At the rear of a network jack, the folded braid of a 6.0 to 8.5 mm cable has to be pressed against a fixed collar and earthed, and this part does the pressing. Measuring x from the jack's axis away from that collar, and depth from the jack's front, the collar's bore lies at x -4.9; the part slides 3.3 mm along x in a metal housing that has an 8.4 mm wide arch, ends at depth 33.4, and has two side grooves 9.6 mm across, at depth 27.2 to 27.95 and x 1.3 to 9.2, whose mouths are staked shut at x 1.3 once the part is in. Two springs, 3.3 mm outside and 2.6 mm inside, sit at depth 29.65, 1.9 mm either side of the middle, on a floor at x 8.3; they are 6.4 mm long at rest and push with 3 to 10 N in all, a 2.5 mm cable tie goes round behind the housing, and the yearly need is 500,000.

The part carries earth current and needs fine teeth, which casting gives at no extra step: it is nickel-plated die-cast zinc.

Its bore has a radius of 5.3 mm but is only 7.9 mm wide at its mouth. That is less than a half circle, so the die opens straight across the cable. Thirty-six teeth, 0.2 mm high, bite the braid. They are set 9.5° apart, so the end teeth of each row stand 38° round the bore, and their flanks, which lean 40°, have 2° of draft. At 10.5° apart the end teeth would stand at 42° and catch in the die, with an undercut of 2°, or 0.01 mm. At rest their tips stand at x 0.9, which leaves 5.8 mm to the fixed collar, so even a 6.0 mm cable lifts the saddle. Fully back, the gap is 9.1 mm.

A plate 9.4 mm wide and 0.65 mm thick runs in the grooves. It spans x 1.3 to 5.9, so the groove ends stop it after 3.3 mm. The back stands at x 1.9 to give the springs their 6.4 mm, with a 2.3 mm peg for each. A lip 0.8 mm high at the rear end keeps the tie on.

The model, in FreeCAD:

```python
"""Saddle. A toothed half collar, the seat of its springs, and the plate that guides it."""

import math

import FreeCAD as App
import Part
from FreeCAD import Vector

DRAFT = 0.5
FIT = 0.1
BACK = 10
BACK_WALL = 0.8
COLLAR_R, LIP_HIGH, LIP_LONG = 5.3, 0.8, 0.7
ARCH_Z = 4.2
SADDLE_X, SADDLE_WALL, SADDLE_Z, SADDLE_FROM, LENGTH, NECK_Z, TRAVEL = -4.2, 0.8, ARCH_Z - FIT, 30.2, 37.5, 1.3, 3.3
SADDLE_BACK = SADDLE_X + COLLAR_R + SADDLE_WALL
TOOTH_ROWS, TEETH, TOOTH_STEP, TOOTH_LONG, TOOTH_WIDE, TOOTH_HIGH = (30.6, 31.35, 34.8, 35.55), 9, 9.5, 0.5, 0.8, 0.2  # a step above 10 would catch the end teeth in the die
GUIDE_DEPTHS = (27.25, 27.9)
GUIDE_Z = 4.7
STAKE_X = 1.3
SPRING_D = 3.3
SPRING_DEPTH = 29.65
SPRING_Z = 1.9
PEG_D = 2.3
PEG_HIGH = 1
POCKET_END = SPRING_DEPTH + SPRING_D / 2 + FIT
BOTH = (1, -1)


def along(xs, half, depths):
    """Extrudes a rectangle from the first depth to the second."""
    return Part.makeBox(xs[1] - xs[0], depths[1] - depths[0], 2 * half, Vector(xs[0], -depths[1], -half))


def barrel(x, radius, depths):
    """A cylinder along the cable."""
    return Part.makeCylinder(radius, depths[1] - depths[0], Vector(x, -depths[0], 0), Vector(0, -1, 0))


def arch(centre, radius, edge, half, depths):
    """A round back with flat sides, cut off at the edge."""
    side = centre + math.sqrt(radius**2 - half**2)
    y = -depths[0]
    low, high = Vector(side, y, -half), Vector(side, y, half)
    flats = Part.makePolygon([high, Vector(edge, y, half), Vector(edge, y, -half), low])
    back = Part.Arc(low, Vector(centre + radius, y, 0), high).toShape()
    outline = Part.Wire(flats.Edges + [back])
    return Part.Face(outline).extrude(Vector(0, depths[0] - depths[1], 0))


def half_collar(centre, wall, edge, half, depths):
    """A shallow half collar for the cable's braid, not yet bored, with the lip that keeps the cable tie on."""
    collar = arch(centre, COLLAR_R + wall, edge, half, depths)
    lip = arch(centre + LIP_HIGH, COLLAR_R + wall, edge, half + LIP_HIGH / 2, (depths[1] - LIP_LONG, depths[1]))
    return collar.fuse(lip)


def pegs(x):
    """They centre the ends of the saddle's springs."""
    top = PEG_D / 2 - PEG_HIGH * math.tan(math.radians(10 * DRAFT))
    return [
        Part.makeCone(PEG_D / 2, top, PEG_HIGH, Vector(x, -SPRING_DEPTH, k * SPRING_Z), Vector(1, 0, 0))
        for k in BOTH
    ]


edge = SADDLE_X + (COLLAR_R**2 - SADDLE_Z**2) ** 0.5 + 0.2
saddle = (
    half_collar(SADDLE_X, SADDLE_WALL, edge, SADDLE_Z, (SADDLE_FROM, LENGTH))
    .fuse(along((edge, SADDLE_BACK), SADDLE_Z, (SADDLE_FROM, POCKET_END - FIT)))
    .fuse(along((STAKE_X, SADDLE_BACK), SADDLE_Z, (GUIDE_DEPTHS[0], SADDLE_FROM)))
    .fuse(along((edge, SADDLE_BACK), NECK_Z, (GUIDE_DEPTHS[0], SADDLE_FROM)))
    .fuse(along((STAKE_X, BACK - BACK_WALL - TRAVEL), GUIDE_Z, GUIDE_DEPTHS))
    .cut(barrel(SADDLE_X, COLLAR_R, (GUIDE_DEPTHS[0], LENGTH)))
    .multiFuse(pegs(SADDLE_BACK))
    .removeSplitter()
)

# One tooth, its tip towards the cable
tip = TOOTH_WIDE / 2 - 2 * TOOTH_HIGH / math.tan(math.radians(50))
corners = [(TOOTH_HIGH, -TOOTH_WIDE / 2), (TOOTH_HIGH, TOOTH_WIDE / 2), (-TOOTH_HIGH, tip), (-TOOTH_HIGH, -tip)]
points = [Vector(SADDLE_X + COLLAR_R + x, -TOOTH_LONG / 2, z) for x, z in corners]
tooth = Part.Face(Part.makePolygon(points + points[:1])).extrude(Vector(0, TOOTH_LONG, 0))

sweep = TOOTH_STEP * (TEETH - 1)
teeth = []
for depth in TOOTH_ROWS:
    for i in range(TEETH):
        turned = tooth.rotated(Vector(SADDLE_X, 0, 0), Vector(0, -1, 0), i * TOOTH_STEP - sweep / 2)
        teeth.append(turned.translated(Vector(0, -depth, 0)))

result = saddle.multiFuse(teeth).removeSplitter()
Part.show(result)
```
